The undriven end of a roller brush needs an axle end that turns in a sealed 6003 bearing (17 mm bore, 10 mm wide). The roller's end face has a 20 mm centre hole and four M5 threads on a 36 mm circle, and the bearing's inner ring stands 34 to 44 mm from that face, give or take 2 mm, because the other end locates the roller. For service the bearing must pull off by hand, and a spanner must reach the screws from the side. Water and grit are constant, a blow on the roller may bring 325 N to the bearing, and 300 are needed a year.

A journal that slides in a wet bearing can't rely on a coating, so this stub is turned from stainless 304 and passivated.

Its journal is 16.98 mm, 0.02 under the bore, which lets it slide and lets the bearing come off by hand. It runs from 32 to 46 mm, so the 10 mm ring stays on it over the whole 2 mm each way.

The flange is 48 mm across and 5 mm thick, with four 5.5 mm holes. Hexagon heads on the 36 mm circle fit between its edge and the 22 mm neck, and a spanner reaches them from the side. A pilot of 19.97 mm, 4 mm long, centres it in the roller. Journal, neck, both faces of the flange and the pilot are cut in one chucking, and the stub is parted off behind the pilot, so the flange stands square to the journal and the pilot in line with it.

At the flange, 325 N on a lever of 34 mm bends the 22 mm neck with 11 MPa. The bearing's bore sets the size, not strength.

CAD program (FreeCAD, mm):

```python
"""Idle stub."""

import math
import FreeCAD as App
import Part
from FreeCAD import Vector

BORE = 17
BEARING_W = 10
SHOULDER_D = 22
SLIP = 0.02
HOLDER_L = 12
HEAD_HALF = 600
END_T = 4
END_IN = HEAD_HALF - END_T
BRUSH_L = 1100
STUB_FLANGE = 48
STUB_FLANGE_T = 5
STUB_PILOT = 20
STUB_PILOT_L = 4
STUB_PCD = 36
STUB_FLOAT = 2  # each way in the idle bearing
CLEAR = {3: 3.4, 4: 4.5, 5: 5.5, 6: 6.6, 8: 9}
LEAD_IN = 0.5


def polar(length, angle, start=(0, 0)):
    return (start[0] + length * math.cos(math.radians(angle)), start[1] + length * math.sin(math.radians(angle)))


def half_section(points):
    """The half section (radius, height) of a piece that is turned about z."""
    return Part.Face(Part.makePolygon([Vector(r, 0, z) for r, z in [*points, points[0]]]))


def stepped(steps, start=0, lead=LEAD_IN):
    """Outer line (radius, height) of a shaft from (diameter, up to height) steps; each step has a lead-in."""
    points, low = [], start
    for k, (d, high) in enumerate(steps):
        r = d / 2
        points += [(r - lead, low), (r, low + lead)] if k == 0 or steps[k - 1][0] < d - 2 * lead else [(r, low)]
        points += [(r, high - lead), (r - lead, high)] if k == len(steps) - 1 or steps[k + 1][0] < d - 2 * lead else [(r, high)]
        low = high
    return points


def solid_section(line):
    return half_section([(0, line[0][1]), *line, (0, line[-1][1])])


STUB_SEAT = END_IN - HOLDER_L - BRUSH_L / 2
STUB_STEPS = [(STUB_PILOT - 0.03, 0), (STUB_FLANGE, STUB_FLANGE_T)]
IDLE_STUB_LINE = stepped(STUB_STEPS + [(SHOULDER_D, STUB_SEAT - STUB_FLOAT), (BORE - SLIP, STUB_SEAT + BEARING_W + STUB_FLOAT)], -STUB_PILOT_L)
STUB_HOLES = [polar(STUB_PCD / 2, a) for a in (45, 135, 225, 315)]


def make_idle_stub():
    """Bolts to the roller's end face, at z = 0, with hexagon screws that a spanner reaches from the side; it slides in its bearing, which pulls off by hand"""
    stub = solid_section(IDLE_STUB_LINE).revolve(Vector(0, 0, 0), Vector(0, 0, 1), 360)
    holes = [Part.makeCylinder(CLEAR[5] / 2, STUB_FLANGE_T + 2, Vector(x, y, -1)) for x, y in STUB_HOLES]
    return stub.cut(holes)


result = make_idle_stub()
Part.show(result)
```
